This side wall is the connection panel of a bench case. It fits between two end walls 240 apart, and between base and deck 36.5 apart. Datum: middle of the panel, y toward the far end, z up.

- Air unions, M10, hexagon 14: y = -110, -88, -66
- BNC socket with one flat, 8.85 across it: y = -41
- Exhaust throttles, M8: y = -23.5 and -8.5, z = -8.75
- Valve manifold inside, M3 threads: y = -25 and -7, z = 9.45
- Toggles, M6: y = 4.4, 69.4, 105
- 15-pin D-sub, mounted from outside, M3 jack screws 33.3 apart: y = 37

Where no z is given it is 0. Base and deck have M2 clearance holes at y = ±46; the end walls have them at z = 0. All are on the wall's mid-thickness.

People plug and unplug here daily, so connectors must not turn or work loose. The manifold with its valves hangs from this wall alone. Sixty a year.

Everything plugged in by hand pulls on this panel, and it also carries the manifold, so I use a 5 mm milled aluminium plate, 240 x 36.5, anodised black. The thickness gives the D-sub's jack screws a full 5 mm of M3 thread, so they need no loose nuts inside. It also leaves 1.5 mm of metal on either side of the M2 threads in the edges and ends. At the near end the M2 thread opens into the first union's hole, 4.9 mm in; the end wall's screw reaches only 3.1 mm, so it holds and stays clear of the union, but a longer one must not be used there.

The BNC gets a D-shaped hole: a 9.7 mm circle cut off 4 mm above its centre. The flat takes the twist of the bayonet, which a round hole would leave to the nut's friction.

Unions, throttles and toggles have plain clearance holes of 10.2, 8.2 and 6.2 mm. The D-sub's window is 28 x 11.4 with 3 mm corners, which an end mill can cut.

The manifold's two screws are countersunk, so that nothing stands out between the throttles and the deck's edge.

The model, in build123d:

```python
"""Right wall, lying on its inner face: x here is the brief's y, y is its z, and z runs from the inner face outward."""

from build123d import *

PITCH = {2: 0.4, 2.5: 0.45, 3: 0.5, 4: 0.7, 5: 0.8}  # ISO coarse
CLEAR = {2: 2.4, 2.5: 2.9, 3: 3.4, 5: 5.5}
SINK_D = 6.8
RUN_OUT = 3  # pitches that a blind hole is drilled past its thread
CASE_W = 175
CASE_L = 250
PLATE_T, WALL_T, WALL_H = 4, 5, 36.5
DECK_Z = PLATE_T + WALL_H
WALL_Z = PLATE_T + WALL_H / 2
WALL_X = (CASE_W - WALL_T) / 2
SIDE_L = CASE_L - 2 * WALL_T
END_SCREW_X, SIDE_SCREW_Y = 48.3, 46
CASE_TAP = 5.5
HEAD_BORE, HEAD_DEEP = 4.2, 2.1
BUSH_D = 8
BUSH_HOLE = BUSH_D + 0.2
UNION_Y = [-110, -88, -66]  # grip, cooling and insertion air
UNION_HOLE = 10.2
MANIFOLD_Y = -16
MANIFOLD_Z = DECK_Z - 0.3
MANIFOLD_H = 17
MANIFOLD_SCREWS = [(s * 9, MANIFOLD_H / 2) for s in (-1, 1)]
THROTTLE_Y = [MANIFOLD_Y + 7.5, MANIFOLD_Y - 7.5]
THROTTLE_Z = 13.5
BNC_Y = -41
BNC_HOLE = 9.7
BNC_FLAT = 4  # standard BNC D-hole, 8.85 across the flat
TOGGLE_Y = [4.4, 69.4, 105]
TOGGLE_HOLE = 6.2
DSUB_Y = 37
DSUB_SCREWS = 33.3
DSUB_CUT = (28, 11.4)
DSUB_R = 3
Z = (0, 0, 1)
DOWN = (0, 0, -1)
UP = (Align.CENTER, Align.CENTER, Align.MIN)


def seat(point, z_dir=Z, x_dir=None):
    return Plane(origin=point, x_dir=x_dir, z_dir=z_dir).location


def level(spots, z):
    return [(x, y, z) for x, y in spots]


def rod(spots, d, length, way=Z, mode=Mode.ADD):
    with Locations(*[seat(p, way) for p in spots]):
        Cylinder(d / 2, length, align=UP, mode=mode)


def drill(spots, d, depth, way=DOWN):
    rod(spots, d, depth, way, Mode.SUBTRACT)


def tap(spots, d, depth, way=DOWN, pitch=None):
    pitch = pitch or PITCH[d]
    drill(spots, d, depth, way)
    drill(spots, d - pitch, depth + RUN_OUT * pitch, way)


def counterbore(spots, d, bore, deep, through, way=DOWN):
    drill(spots, CLEAR[d], through, way)
    drill(spots, bore, deep, way)


def countersink(spots, through, way=DOWN):
    drill(spots, CLEAR[3], through, way)
    with Locations(*[seat(p, way) for p in spots]):
        Cone(SINK_D / 2, CLEAR[3] / 2, (SINK_D - CLEAR[3]) / 2, align=UP, mode=Mode.SUBTRACT)


EDGE_HOLES = {"end": [-END_SCREW_X, END_SCREW_X], "side": [-SIDE_SCREW_Y, SIDE_SCREW_Y]}
CORNER_SCREWS = [(-WALL_X, 0), (WALL_X, 0)]
DSUB_HOLES = [(DSUB_Y + s * DSUB_SCREWS / 2, 0) for s in (-1, 1)]
MANIFOLD_HOLES = [(MANIFOLD_Y + y, MANIFOLD_Z - z - WALL_Z) for y, z in MANIFOLD_SCREWS]
THROTTLE_HOLES = [(y, THROTTLE_Z - WALL_Z) for y in THROTTLE_Y]


def wall_blank(kind):
    with BuildPart() as wall:
        Box(CASE_W if kind == "end" else SIDE_L, WALL_H, WALL_T, align=UP)
        for s in (-1, 1):
            tap([(x, s * WALL_H / 2, WALL_T / 2) for x in EDGE_HOLES[kind]], 2, CASE_TAP, (0, -s, 0))
            if kind == "side":
                tap([(s * SIDE_L / 2, 0, WALL_T / 2)], 2, CASE_TAP, (-s, 0, 0))
        if kind == "end":
            counterbore(level(CORNER_SCREWS, WALL_T), 2, HEAD_BORE, HEAD_DEEP, WALL_T)
    return wall.part


with BuildPart() as wall:
    add(wall_blank("side"))
    drill([(y, 0, WALL_T) for y in UNION_Y], UNION_HOLE, WALL_T)
    drill([(y, 0, WALL_T) for y in TOGGLE_Y], TOGGLE_HOLE, WALL_T)
    drill(level(DSUB_HOLES, WALL_T), 3, WALL_T)
    drill(level(THROTTLE_HOLES, WALL_T), BUSH_HOLE, WALL_T)
    countersink(level(MANIFOLD_HOLES, WALL_T), WALL_T)
    with BuildSketch():
        with Locations((DSUB_Y, 0)):
            RectangleRounded(*DSUB_CUT, DSUB_R)
        with Locations((BNC_Y, 0)):
            Circle(BNC_HOLE / 2)
        with Locations((BNC_Y, BNC_FLAT)):
            Rectangle(BNC_HOLE, BNC_HOLE, align=(Align.CENTER, Align.MIN), mode=Mode.SUBTRACT)
    extrude(amount=WALL_T, mode=Mode.SUBTRACT)

result = wall.part
```
